One lever on a hospital cart pulls two brake wires at once, and I need the cross-piece that ties them to it. The lever is cut from 8 mm steel plate; datum is the middle of its thickness. The wires run square to the cross-piece, one on each side, 15 mm from the datum. The lever turns 18.5° between brakes on and brakes off, while the wires stay level. They are 1.2 mm steel wires, each ending in a nipple that has to bear on the cross-piece's far side.

The brake spring takes 47 N, and friction in the casing raises that to about 67 N at each wire. The lever can be drilled wherever you need it. Lever and cross-piece are plated together afterwards, and they live under the cart, where damp gets at them. 150 a year.

A straight piece of 8 mm steel rod, put through a hole in the lever and welded, holds both wires with one part. Each wire pulls 67 N at 11 mm from the lever's face. That is 0.74 N·m on a modulus of 50 mm³, or 15 N/mm², so the rod hardly bends and both wires move alike.

The rod is sawn 40 mm long, which leaves 5 mm beyond each wire. Two 2.8 mm holes are drilled across it in a jig, 30 mm apart. They let the 1.2 mm wire through with some play and give the nipple steel to bear on.

That play is there because the rod turns 18.5° with the lever. In a 2 mm hole 8 mm long the wire could lean only 5.7°, so every stroke would bend it over the hole's edge, where it would break in time. At 2.8 mm it can lean 11° each way. The rod is welded with its holes in line with the wires at mid-swing, so that they lean about 9° each way. That leaves less than 2° to spare, so a pin through one hole holds the angle during welding. I ask the cables' designer for nipples at least 5 mm across, which reach 1.1 mm past the hole all round.

S235 welds to the lever without trouble, and zinc plating after welding covers rod, joint and lever together.

The model, in FreeCAD:

```python
"""Wire bar. Welded through the lever, its holes in line with the wires at mid-swing; a brake wire passes each end and ends in a nipple behind it."""

import FreeCAD as App
import Part
from FreeCAD import Vector

WIRE_X = 15
WIRE_BAR_D = 8
WIRE_HOLE = 2.8  # the 1.2 wire leans 9 degrees each way in it as the lever swings
WIRE_BAR_HALF = WIRE_X + 5

bar = Part.makeCylinder(WIRE_BAR_D / 2, 2 * WIRE_BAR_HALF, Vector(-WIRE_BAR_HALF, 0, 0), Vector(1, 0, 0))
holes = [Part.makeCylinder(WIRE_HOLE / 2, 2 * WIRE_BAR_D, Vector(x, -WIRE_BAR_D, 0), Vector(0, 1, 0)) for x in (-WIRE_X, WIRE_X)]

result = bar.cut(holes)
Part.show(result)
```
